This part carries the push of a motor-driven nut down to the piston bar of a 12-channel pipette over an 18.5 mm stroke, and a spring under its upper end lifts it and the bar again. With z = 0 on the bar's top at the start of the stroke, the bar offers a recess 6.1 mm across the row, 4.5 mm along it and 0.8 mm deep, between piston heads 4.8 mm apart, with access from below through a 2.5 mm hole; a fixed eye of 6.4 mm lies at z = 6.1 to 8.1 mm, then a bore widening from 8.5 mm to 9.6 mm at z = 59.7 mm holds the spring, 8 mm outside and 6.6 mm inside, which bears at z = 56.5 mm. The nut's tube, 4.9 mm inside and 6.8 mm outside, only butts at z = 60.5 mm, because the head comes off for steaming at 121 °C, and its screw ends at z = 62.6 mm; the push reaches 18 N, 12 N of it against the spring, and 3,000 are made a year.

The nut must let go whenever the head is unscrewed, so the top is a plain face with a centring spigot. The spigot is a 45° cone, 4.7 mm at its root, that finds the nut's 4.9 mm bore by itself. At 1.1 mm high it stays 1 mm below the screw.

I mould the rod in PEI, which withstands the steam. The shank is oblong, 6 x 4.4 mm. A round 6 mm rod would not pass between piston heads 4.8 mm apart, and the oblong foot cannot turn in its recess while a screw is driven from below into its 1.9 mm hole. Beside that hole the shank has 19 mm² left, so the 6 N that reaches the bar gives 0.3 MPa.

The head is 8 mm across, to cover the spring's end and clear the bore by at least 0.5 mm a side. Below it, a 6.3 mm pilot centres the top coil, and a cone leads the coil on. A 1.8 mm hole cores the head, the thickest place, to lessen sink.

The part in OpenSCAD (millimetres):

```openscad
// Pushrod. Its oblong foot is keyed in the piston bar, whose top is z = 0; the spigot centres its head in the drive nut

$fn = 96;
eps = 0.01;

PILOT = 1.8;
BAR_TOP = 74.5;

PUSHROD_W = 6;
PUSHROD_T = 4.4;
PUSHROD_TOP = 135;
PUSHROD_SEAT = 0.8;
PUSHROD_HOLE = 9.5;

PUSHROD_HEAD_D = 8;
PUSHROD_HEAD_T = 4;
SPIGOT_D = 4.7;
SPIGOT_H = 1.1;
SPRING_PILOT_D = 6.3;
SPRING_PILOT_L = 1.5;

top = PUSHROD_TOP - BAR_TOP;
pilot = top - PUSHROD_HEAD_T - SPRING_PILOT_L;

// Oblong section, its length along y
module slot(length, width) {
    hull()
        for (side = [-1, 1])
            translate([0, side * (length - width) / 2])
                circle(d = width);
}

difference() {
    union() {
        translate([0, 0, -PUSHROD_SEAT])
            linear_extrude(top)
                slot(PUSHROD_W, PUSHROD_T);

        translate([0, 0, top - PUSHROD_HEAD_T])
            cylinder(d = PUSHROD_HEAD_D, h = PUSHROD_HEAD_T);

        // centres the return spring under the head
        rotate_extrude()
            polygon([
                [0, pilot - SPRING_PILOT_D / 2],
                [SPRING_PILOT_D / 2, pilot],
                [SPRING_PILOT_D / 2, top],
                [0, top]
            ]);

        translate([0, 0, top])
            cylinder(d1 = SPIGOT_D, d2 = SPIGOT_D - 2 * SPIGOT_H, h = SPIGOT_H);
    }

    translate([0, 0, -PUSHROD_SEAT - eps])
        cylinder(d = PILOT + 0.1, h = PUSHROD_HOLE + eps);

    // cores the head
    translate([0, 0, top - PUSHROD_HEAD_T])
        cylinder(d = PILOT, h = PUSHROD_HEAD_T + SPIGOT_H + eps);
}
```
